Inside a robot figure, a steel column rises through the waist. Design what ties the torso shell to it there.

Heights are from the floor, the rest from the figure's axis. The column is a 38.1 x 63.5 mm tube with a 1.5 mm wall, its long side fore and aft, centred 15.9 mm ahead of the axis. The torso's lining has flats 73.35 mm ahead of and behind the axis, 74 mm wide. Four M5 screws come through them from outside, at 22 mm left and right, 977 mm high. Nobody can hold a nut inside once the torso is on.

Five cables climb behind the column and need a grommet in a 24 mm hole, 36 mm behind the axis. Someone may shove the waist with 100 N. We build 150 a year.

The torso has to be held at front and back, with the column between, so the bracket is a U of 3.04 mm S235: laser-cut, bent twice, welded round the column and powder-coated with it.

Its web has an opening 0.15 mm larger than the tube on every side, close enough to weld. Behind that is the grommet's hole, with 8 mm of steel left between the two.

The legs stand 72.85 mm from the axis, so the torso slides over them with 0.5 mm to spare at each side, and the screws draw that up. As no nut can be held inside, each leg has two 6.4 mm holes for self-clinching M5 nuts, 16 mm below the web's top.

The legs are 70 mm wide and 28 mm deep. A 100 N shove on one gives at most 100 x 16/(46 x 3.04²/6) = 23 MPa, in the web beside the grommet.

CAD program (CadQuery, mm):

```python
"""Waist bracket. The origin lies on the figure's axis at the web's top, 993 mm above the floor; the figure faces -y."""

import cadquery as cq

SIDES = (1, -1)
GLUE = 0.15  # bond line
CLINCH = {5: (6.4, 8.7, 2)}  # self-clinching nuts: hole, body, height
BODY_WALL = 4
WAIST = (104, 82, 82, 5)
BAND_T = 4.5
CARRIER_T = 2.28
THIN = 1.52
BRACKET_T = 3.04
LIGHT_T = 1.9
BEND_R = {THIN: 2, LIGHT_T: 2, CARRIER_T: 2.5, BRACKET_T: 3.5}
GROMMET_HOLE = 24
COLUMN = (38.1, 63.5)
BAR = 31.75
TUBE_R = 3
COLUMN_BACK = BAR / 2
COLUMN_Y = COLUMN_BACK - COLUMN[1] / 2
BAND_Y = WAIST[1] - BODY_WALL - GLUE - BAND_T
YOKE_W, YOKE_TOP, YOKE_H, YOKE_Y = 70, 993, 28, BAND_Y - 0.5
WAIST_SCREW_X = 22
WAIST_SCREW_Z = 977
LOOM_Y = 36


t = BRACKET_T
inside = (
    cq.Workplane("XY", origin=(0, 0, -YOKE_H))
    .box(YOKE_W, 2 * (YOKE_Y - t), YOKE_H - t, centered=(True, True, False))
    .edges("|X and >Z")
    .fillet(BEND_R[t])
)
column = (
    cq.Workplane("XY", origin=(0, COLUMN_Y, 0))
    .rect(COLUMN[0] + 0.3, COLUMN[1] + 0.3)
    .extrude(-t)
    .edges("|Z")
    .fillet(TUBE_R - 0.5)
)
grommet = cq.Workplane("XY", origin=(0, LOOM_Y, 0)).circle(GROMMET_HOLE / 2).extrude(-t)
screws = (
    cq.Workplane("XZ")
    .pushPoints([(side * WAIST_SCREW_X, WAIST_SCREW_Z - YOKE_TOP) for side in SIDES])
    .circle(CLINCH[5][0] / 2)
    .extrude(YOKE_Y, both=True)
)
bracket = (
    cq.Workplane("XY", origin=(0, 0, -YOKE_H))
    .box(YOKE_W, 2 * YOKE_Y, YOKE_H, centered=(True, True, False))
    .edges("|X and >Z")
    .fillet(BEND_R[t] + t)
    .cut(inside)
    .cut(column)
    .cut(grommet)
    .cut(screws)
)

result = bracket
```
